- One of a pair of plates that hold the upper pin of a closing cylinder on a grab's round column.
- Datum: the column's centre line, and the underside of the ring on top of the column.
- Column: 770 mm outside diameter. Ring: 904 mm outside diameter. Column and ring may both carry the lug.
- Pin: 60 mm, 490 mm out and 91 mm down. The pair's inner faces are 45 mm apart.
- Keeper for the pin: two M10 bolts 50 mm apart, on a level line 38 mm below the pin.
- A 55 mm wide upright strip against the column carries on the load, from 296 mm down.
- A guard's inner face starts 613 mm out and 75 mm down, and runs outward at 27° from plumb. A block behind it, 6 to 46 mm along that line and 25 mm deep, sits between the lugs.
- Load: 173 kN on the pair, upward and 25 to 29° inward.
- 720 a year.

Each lug takes half of 173 kN. In 25 mm S355 plate the 60 mm pin presses with 86,500 / (60 × 25) = 58 MPa, so a plain plate will do, without a boss. It is laser cut and tapped; the pin's hole is bored in line with its partner's after welding.

The shape follows the load. A 296 mm edge lies along the column, and the top edge meets the ring. The foot narrows to 55 mm and is butt welded to the strip below, so the pull carries on down instead of ending at a weld's tip. A 60 mm radius eases the inner corner where arm and foot meet.

About 40 mm of plate remains round the pin's hole above and below. The nose ends on the guard's line and reaches 2 mm past the block, so the block can be welded to both lugs.

The part in FreeCAD (millimetres):

```python
"""Cylinder lug. x runs out from the column's centre line; z = 0 lies 2476 below the ring's underside; the plate fills y = -25 to 0."""

import FreeCAD as App
import Part
from FreeCAD import Vector
from math import cos, radians, sin, sqrt

GAP = 0.1
SIDES = (1, -1)


def polar(length, angle):
    return Vector(length * cos(radians(angle)), 0, length * sin(radians(angle)))


M10 = (10, 1.5, 8.5)
TOP_PIN = Vector(490, 0, 2385)
PIN_D = 60
END_PLAY = 0.5
BALL_W = 44
FORK = BALL_W / 2 + END_PLAY
KEEPER_W = 32
KEEPER_BITE = 8
KEEPER_PITCH = 50


def keeper_holes(pin_d, bite=KEEPER_BITE):
    return [(pin_d / 2 - bite + KEEPER_W / 2, side * KEEPER_PITCH / 2) for side in SIDES]


COLUMN_R = 385
RING_Z = 2476
LUG_T = 25
GUARD_TOP = Vector(620, 0, 2405)
GUARD_LEAN = 27
GUARD_T = 8
PAD_L, PAD_T, PAD_S = 40, 25, 26
TOP_LUG_R = sqrt((COLUMN_R + GAP) ** 2 - FORK ** 2)
STAVE_W = 55
STAVE_TOP = 2180
STAVE_KNEE = 2283
STAVE_BLEND = 60
STAVE_R = TOP_LUG_R + STAVE_W
TOP_LUG_FOOT = [(576, 2350), (STAVE_R, STAVE_KNEE), (STAVE_R, STAVE_TOP), (TOP_LUG_R, STAVE_TOP), (TOP_LUG_R, RING_Z), (470, RING_Z)]


def on_guard(s, d):
    return GUARD_TOP + polar(s, GUARD_LEAN - 90) - polar(d, GUARD_LEAN)


TOP_LUG_TAPS = [Vector(TOP_PIN.x + y, 0, TOP_PIN.z - x) for x, y in keeper_holes(PIN_D)]

pad_end = PAD_S + PAD_L / 2 + 2
outline = [on_guard(pad_end, GUARD_T + PAD_T), on_guard(pad_end, GUARD_T), on_guard(0, GUARD_T)]
outline += [Vector(x, 0, z) for x, z in TOP_LUG_FOOT[::-1]]
lug = Part.Face(Part.makePolygon(outline + outline[:1])).extrude(Vector(0, -LUG_T, 0))

knee = Vector(STAVE_R, -LUG_T / 2, STAVE_KNEE)
lug = lug.makeFillet(STAVE_BLEND, [e for e in lug.Edges if e.CenterOfMass.distanceToPoint(knee) < 0.01])

holes = [Part.makeCylinder(PIN_D / 2, LUG_T, TOP_PIN, Vector(0, -1, 0))]
holes += [Part.makeCylinder(M10[0] / 2, LUG_T, tap, Vector(0, -1, 0)) for tap in TOP_LUG_TAPS]

result = lug.cut(holes)
Part.show(result)
```
